Twenty of these fill 10 mm of the magnetic stack in a two-phase stepper motor, which makes 2,000,000 a year. Round the shaft axis turns a 21.8 mm rotor with 25 teeth, about 1.15 mm wide, and the motor must step 3.6°. The air gap is 0.1 mm. Eight coils of 270 turns, 0.145 mm over the enamel, are wound in place by a 0.8 mm needle that enters from the bore. Four M3 screws pass through on a 31 mm square, and the case outside is 42 mm square. Neighbouring sheets must stay in line while the stack is handled, bonded and ground.

Twenty sheets in 10 mm means 0.5 mm strip, and at two million a year they are stamped from M400-50A in a progressive die.

Each of the eight poles has three teeth at the rotor's 14.4° pitch. The groups are shifted 0.9° to either side in turn, so they stand 43.2° and 46.8° apart. Neighbours then work in pairs, each pair a quarter pitch, or 3.6°, from the next. The grooves are 1.6 mm wide. The slot mouths are 1.6 and 2.3 mm, and the needle passes both.

Poles are 4 mm wide, and the yoke is 3 mm at its narrowest. Eight half-shears, 1.5 mm across and 0.25 high, lock each sheet into the next; they sit toward the corners, where the yoke is widest. The pattern repeats every 90°, so sheets can be turned in the stack to even out the strip's thickness, and an edge notch shows the turn. The 22 mm bore is ground in the bonded stack. Stamped at that finished size it would leave nothing to grind, and a larger bore would widen the 0.1 mm air gap. The die therefore stamps it at 21.8 mm, which leaves 0.1 mm a side. The sheets at the ends of the stack are ground along with these, so their designer is asked to stamp them at 21.8 mm too.

CAD program (CadQuery, mm):

```python
"""Stator lamination."""

from math import cos, radians, sin, tan
import cadquery as cq

SIDE, CORNER, CORNER_R = 42, 3.3, 0.6
SCREW_PITCH, SCREW_HOLE = 31, 3.4
SHEET = 0.5
POLES, POLE_W, YOKE, SHOE_BACK, SLOT_R = 8, 4, 3, 12.8, 0.3
PEG_D, PEG_H, PEG_AT = 1.5, 0.25, (18.3, 11.3)  # eight half-shears lock each sheet into the next
BORE_D = 22  # as ground in the bonded stack
GRIND = 0.1  # left on each side of the bore
TEETH = 25
TOOTH_W = 1.15
STATOR_GROOVE = 0.9
INDEX_D, INDEX_AT = 0.8, 13.4  # each sheet lies a quarter turn on from the last, so every fourth notch lines up
POLE_STEP, TOOTH_STEP = 360 / POLES, 360 / TEETH
TOOTH_SHIFT = (POLE_STEP - 3 * TOOTH_STEP) / 2
GROOVE_W = round(BORE_D / 2 * radians(TOOTH_STEP) - TOOTH_W, 1)
SLOT_BACK = SIDE / 2 - YOKE
PEG_PLACES = [(i * x, j * y) for x, y in (PEG_AT, PEG_AT[::-1]) for i in (-1, 1) for j in (-1, 1)]


def polar(radius, angle):
    return radius * cos(radians(angle)), radius * sin(radians(angle))


def turned(point, angle):
    x, y = point
    c, s = polar(1, angle)
    return x * c - y * s, x * s + y * c


def case_blank():
    return (
        cq.Workplane("XY")
        .rect(SIDE, SIDE)
        .extrude(SHEET)
        .edges("|Z")
        .chamfer(CORNER)
        .edges("|Z")
        .fillet(CORNER_R)
    )


def tooth_centre(pole):
    return pole * POLE_STEP + TOOTH_SHIFT * (-1) ** pole


def slot_corners(pole):
    """The winding slot after a pole, from its mouth round to its mouth."""
    def flank(k, side):
        edge = tooth_centre(k) - k * POLE_STEP + side * (TOOTH_STEP + TOOTH_STEP * TOOTH_W / (TOOTH_W + GROOVE_W) / 2)
        points = [polar(BORE_D / 2 - 1, edge), (SHOE_BACK, SHOE_BACK * tan(radians(edge))), (SHOE_BACK, side * POLE_W / 2), (SLOT_BACK, side * POLE_W / 2)]
        return [turned(p, k * POLE_STEP) for p in points]

    back = polar(SLOT_BACK / cos(radians(POLE_STEP / 2)), (pole + 0.5) * POLE_STEP)
    return [*flank(pole, 1), back, *flank(pole + 1, -1)[::-1]]


def stator_grooves():
    """The round-ended grooves between the teeth."""
    start, end = BORE_D / 2 - 1, BORE_D / 2 + STATOR_GROOVE - GROOVE_W / 2
    angles = [tooth_centre(k) + side * TOOTH_STEP / 2 for k in range(POLES) for side in (-1, 1)]
    places = [cq.Location(cq.Vector(*polar((start + end) / 2, a), 0), cq.Vector(0, 0, 1), a) for a in angles]
    return cq.Workplane("XY").pushPoints(places).slot2D(end - start + GROOVE_W, GROOVE_W).extrude(SHEET)


def winding_slot(pole):
    return cq.Workplane("XY").polyline(slot_corners(pole)).close().extrude(SHEET).edges("|Z").fillet(SLOT_R)


def stator_sheet():
    sheet = case_blank()
    for pole in range(POLES):
        sheet = sheet.cut(winding_slot(pole))
    return (
        sheet.cut(stator_grooves())
        .cut(cq.Workplane("XY").circle(BORE_D / 2 - GRIND).extrude(SHEET))
        .cut(cq.Workplane("XY").rarray(SCREW_PITCH, SCREW_PITCH, 2, 2).circle(SCREW_HOLE / 2).extrude(SHEET))
    )


def interlocking(sheet):
    """A sheet with its half-shears: pits below, pegs above."""
    pits = cq.Workplane("XY").pushPoints(PEG_PLACES).circle(PEG_D / 2).extrude(PEG_H)
    return sheet.cut(pits).union(pits.translate((0, 0, SHEET)))


notch = cq.Workplane("XY").center(-SIDE / 2, INDEX_AT).circle(INDEX_D / 2).extrude(SHEET)
sheet = stator_sheet().cut(notch)

result = interlocking(sheet)
```
